The carriage of a cutting table needs a striker under its plate that meets a rubber buffer at either end of the beam. From the beam's middle the buffers' faces stand at 815 mm each way, and the carriage must stop at 770. The plate's underside is 30 mm above the beam. Between the rail's ball block and the rack there is a lane 16 mm wide, and the buffers, 20 mm in diameter, sit at its far ends with their axes 12.5 mm above the beam. A full-speed hit gives about 1.1 kN. M5 countersunk screws come down through the plate. 100 a year, in metal dust.

One bar can serve both ends: 815 less 770 leaves 45 mm each way, so it is 90 mm long and its two sawn ends are the striking faces.

It is 12 mm wide, which leaves 2 mm on each side in the 16 mm lane. At 25 mm deep it hangs to 5 mm above the beam and covers the buffer's axis with 7.5 mm to spare below it.

The blow lands 17.5 mm under the plate and tries to tip the bar with 1,100 × 17.5 = 19 N m. Two M5 threads, 72 mm apart and 15 mm deep, hold it. The far one is 81 mm from the edge that the bar tips on, so it is pulled with at most 240 N. Aluminium flat is strong enough for that. The bar is sawn, drilled in a jig, tapped and tumbled.

The part in FreeCAD (millimetres):

```python
"""Stop bar. Its top, z = 0, lies on the plate's underside, 30 above the beam; x runs along the beam from the bar's own middle."""

import FreeCAD as App
import Part
from FreeCAD import Vector

PITCH = {3: 0.5, 4: 0.7, 5: 0.8, 6: 1, 8: 1.25, 10: 1.5, 16: 2}
STOP_BAR_L = 90
STOP_BAR_W = 12
STOP_BAR_H = 25
STOP_BAR_PITCH = 72


def row(count, pitch, middle=0):
    return [middle + (k - (count - 1) / 2) * pitch for k in range(count)]


def turned(outline):
    """A solid of revolution about z from its (radius, z) corners."""
    points = [Vector(r, 0, z) for r, z in outline]
    face = Part.Face(Part.makePolygon(points + points[:1]))
    return face.revolve(Vector(0, 0, 0), Vector(0, 0, 1), 360)


def tapped_bore(m, tap_depth):
    pitch = PITCH[m]
    d = round(m - pitch + 0.01, 1)
    depth = tap_depth + 2 * pitch
    mouth = m / 2
    return turned([
        (0, 0), (mouth, 0), (mouth, -tap_depth), (d / 2, -tap_depth),
        (d / 2, -depth), (0, -depth - 0.3 * d),
    ])


bar = Part.makeBox(STOP_BAR_L, STOP_BAR_W, STOP_BAR_H, Vector(-STOP_BAR_L / 2, -STOP_BAR_W / 2, -STOP_BAR_H))
bore = tapped_bore(5, 15)
for x in row(2, STOP_BAR_PITCH):
    bar = bar.cut(bore.translated(Vector(x, 0, 0)))

result = bar
Part.show(result)
```
